An AGV's axle cradle rolls on two pins, and each pin is held by a pair of upright plates. Please design that plate; we need 800 a year.

It spans two cradle walls whose inner faces are 69.1 mm to either side of the roll axis. The walls are 12 mm thick. Their rails reach from 10 to 52 mm above the base plate's face, and each has a slot 8.5 mm wide and 20.5 mm high, centred at 31 mm. The pin is 25 mm in diameter, 35 mm above the same face.

The base plate tilts up to 4° against the cradle and must not be touched. The worst load on one plate is 19.2 kN, square to the base plate, with 3 kN along the pin, when the vehicle pulls away at full torque. The cradle is welded and painted, and works indoors.

The plate is a short beam with the pin in its middle: 19.2 kN × 138.2 / 4 = 663 N m. The pin's hole takes the material just where that moment is largest.

So I keep the rails' height at the ends, 10 to 52 mm, and raise a peak over the pin, rounded to 26 mm about its axis. That leaves 13.5 mm of steel above the hole and 12.5 mm below. With 8 mm of thickness the section has about 3,000 mm³, so this load gives about 221 MPa, against 355 MPa yield for S355. The 3 kN along the pin can add 3,000 × 138 / 8 / 277 = 187 MPa. Together that is 408 MPa, 15% over yield, so S355 is too weak for the full pull. I therefore cut the plate from S700MC, also 8 mm thick, whose 700 MPa yield is 1.7 times that stress; the full pull still needs a test. Welding softens this steel, but only at the plate's ends, where the two loads make at most 141 + 116 = 257 MPa.

A tab at each end, 20 mm high and 10 mm long, locates the plate for welding.

Laser cutting gives outline and tabs in one pass. The pin's hole is drilled and reamed after welding, because heat moves the plates.

The part in CadQuery (millimetres):

```python
"""Cross plate, drawn lying flat: x counts from the roll axis, y is the height above the base plate's face, and z runs along the pin."""

import math
import cadquery as cq

EDGE = 0.5  # lead-in on bores and shaft ends
FORK_SHIM, FORK_PLAY = 1, 0.1  # at each thrust face of the welded cradle: a shim, picked between 0.1 and 2, and the play that it leaves
ROLL_H = 35
PIN_D = 25  # roll pins and pivot shaft
BUSH_WALL = 1.5
ARM_X, ARM_T = 55, 11.5  # inner face; both faces are ground
SIDE_X = ARM_X + ARM_T + BUSH_WALL + FORK_PLAY + FORK_SHIM  # inner face
CRADLE_LOW, CRADLE_TOP = 10, 52  # the rail
CROSS_T = 8  # in S700MC; S355 would yield at the full pull
CROSS_R, CROSS_SLOPE = 26, 19
TAB_W = 20
TAB_L = 10


def gable(half, radius, slope):
    """The corners of a roof whose ridge is rounded about the roll axis."""
    ridge = ROLL_H + radius / math.cos(math.radians(slope))
    eaves = ridge - half * math.tan(math.radians(slope))
    return [(half, eaves), (0, ridge), (-half, eaves)]


TAB_H = (CRADLE_LOW + CRADLE_TOP) / 2

ridge = gable(0, CROSS_R, CROSS_SLOPE)[1][1]
roof = gable((ridge - CRADLE_TOP) / math.tan(math.radians(CROSS_SLOPE)), CROSS_R, CROSS_SLOPE)

tabs = cq.Workplane("XY").center(0, TAB_H).rect(2 * (SIDE_X + TAB_L), TAB_W).extrude(CROSS_T)
plate = (
    cq.Workplane("XY")
    .polyline([(-SIDE_X, CRADLE_LOW), (SIDE_X, CRADLE_LOW), (SIDE_X, CRADLE_TOP), *roof, (-SIDE_X, CRADLE_TOP)])
    .close()
    .extrude(CROSS_T)
    .edges("|Z and >Y")
    .fillet(CROSS_R)
    .union(tabs)
    .faces(">Z")
    .workplane(origin=(0, ROLL_H, CROSS_T))
    .cskHole(PIN_D, PIN_D + 2 * EDGE, 90)
)

result = plate
```
